A caged drone lands in a dock by itself, and this part guides it toward the middle. It must leave the drone no more than 52.5 mm off centre, where a cone takes over.

Heights are from the dock's underside. The cage is a circle 379 mm across. When its foot rests on the cone's edge, the upright part of the cage begins 272 mm up. The drone weighs up to 23 N, and its rotors blow straight down into the bowl, so the air needs a way out.

The part passes through a mouth 479.2 mm square with 101 mm corners in the dock's skin, whose top is at 295 mm. Four supports end at 173.5 mm, on the diagonals, 196 mm from the middle, each with an M5 thread. A nylon washer, bonded under the part at each support, fills the gap between them: 2 mm as drawn, and picked from 0.5 to 3.5 mm to take up the scatter of the formed skins. A round metal floor, 417 mm across, lies on the part with its underside at 178.5 mm and is screwed to the same threads. Expect dust and drips. 100 a year.

The shape flows from a circle of 426 mm at the floor to a rounded square of 476 mm at the top. At 272 mm up it is about 226 mm from middle to side. That leaves the cage 37 mm each way, or 52 mm toward a corner, inside the limit.

It is vacuum-formed in ABS, about 3 mm thick, with its face on the tool, so the surface that guides the drone is the accurate one. The steepest part of the wall still leans by more than 5 degrees, which releases it.

A rim 492 mm square rests on the dock's skin. At the bottom, a ledge 9 mm wide carries the metal floor, and four lugs 24 mm wide reach in over the supports. The floor's screws clamp them, so the landing load goes into the supports and not into the skin. Sixty holes of 17 mm low in the wall give the air 136 cm2 of outlet.

The part in build123d (millimetres):

```python
"""Funnel."""

import math
from functools import cache
from build123d import *

CLEAR_5 = 5.5
WALL = 3  # nominal, of the formed sheet
SHELL_Z = 295
RIM_HALF, RIM_CORNER = 246, 93
FUNNEL_FACE = [(213, 213.2, 178.5), (224.5, 231, 294), (238, 297, 298)]
FUNNEL_BACK = [(216, 216.2, 178), (227.3, 233, 289.2), (238.9, 295.2, 295)]
SEAT_Z, SEAT_R, SEAT_LUG = 178.5, 204, 12
WALL_HOLES, WALL_HOLE_D, WALL_HOLE_Z = 60, 17, 198
FLOOR_RINGS = [(196, 60), (176, 52), (156, 44), (128, 36), (108, 32)]  # radius, holes
PILLAR_R = FLOOR_RINGS[0][0]


def polar(radius, angle):
    return radius * math.cos(math.radians(angle)), radius * math.sin(math.radians(angle))


def turned(angle):
    return Rot(0, 0, angle)


def rounded_squares(rows, ruled):
    """A loft through rows of height, half width and corner radius."""
    with BuildPart() as solid:
        for z, half, corner in rows:
            with BuildSketch(Plane.XY.offset(z)):
                RectangleRounded(2 * half, 2 * half, corner)
        loft(ruled=ruled)
    return solid.part


def rounded(width, length, corner):
    with BuildSketch() as outline:
        RectangleRounded(width, length, corner)
    return outline.sketch


def funnel_rows(curve):
    """The funnel flows from a circle at its seat to a rounded square at its rim."""
    rows = []
    for s in (k / 8 for k in range(9)):
        half, reach, z = ((1 - s) ** 2 * a + 2 * s * (1 - s) * b + s * s * c for a, b, c in zip(*curve))
        rows.append((z, half, (half * math.sqrt(2) - reach) / (math.sqrt(2) - 1)))
    return rows


@cache
def funnel_room():
    return rounded_squares(funnel_rows(FUNNEL_FACE), False)


PILLARS = [polar(PILLAR_R, 45 + 90 * k) for k in range(4)]
WALL_HOLE_AT = [turned(360 / WALL_HOLES * (k + 0.5)) * Pos(215.6, 0, WALL_HOLE_Z) * Rot(0, -82, 0) for k in range(WALL_HOLES)]  # z points into the bowl


def seat_opening():
    """What is cut from the funnel's bottom: it leaves a ledge for the floor, and a lug on each pillar."""
    with BuildSketch() as opening:
        Circle(SEAT_R)
        with PolarLocations(PILLAR_R + 10, 4, 45):
            SlotCenterToCenter(20, 2 * SEAT_LUG, mode=Mode.SUBTRACT)
        fillet(opening.vertices().filter_by(lambda v: math.hypot(v.X, v.Y) > SEAT_R - 0.1 and abs(v.Y) > 1), 5)
    return opening.sketch


def rim_outline():
    return rounded(2 * RIM_HALF, 2 * RIM_HALF, RIM_CORNER)


with BuildPart() as funnel:
    back = funnel_rows(FUNNEL_BACK)
    add(rounded_squares(back, False))
    extrude(Pos(0, 0, SHELL_Z) * rim_outline(), amount=WALL)
    with BuildPart(mode=Mode.PRIVATE) as seat:
        extrude(Pos(0, 0, back[0][0]) * rounded(2 * back[0][1], 2 * back[0][1], back[0][2]), amount=SEAT_Z - WALL - back[0][0])
        fillet(seat.edges().group_by(Axis.Z)[0], 2.4)
    add(seat.part)
    add(funnel_room(), mode=Mode.SUBTRACT)
    extrude(Pos(0, 0, SEAT_Z) * seat_opening(), amount=2 * WALL, both=True, mode=Mode.SUBTRACT)
    with Locations(*[(*at, SEAT_Z) for at in PILLARS]):
        Cylinder(CLEAR_5 / 2, 4 * WALL, mode=Mode.SUBTRACT)
    with Locations(*WALL_HOLE_AT):
        Cylinder(WALL_HOLE_D / 2, 14, mode=Mode.SUBTRACT)

result = funnel.part
```
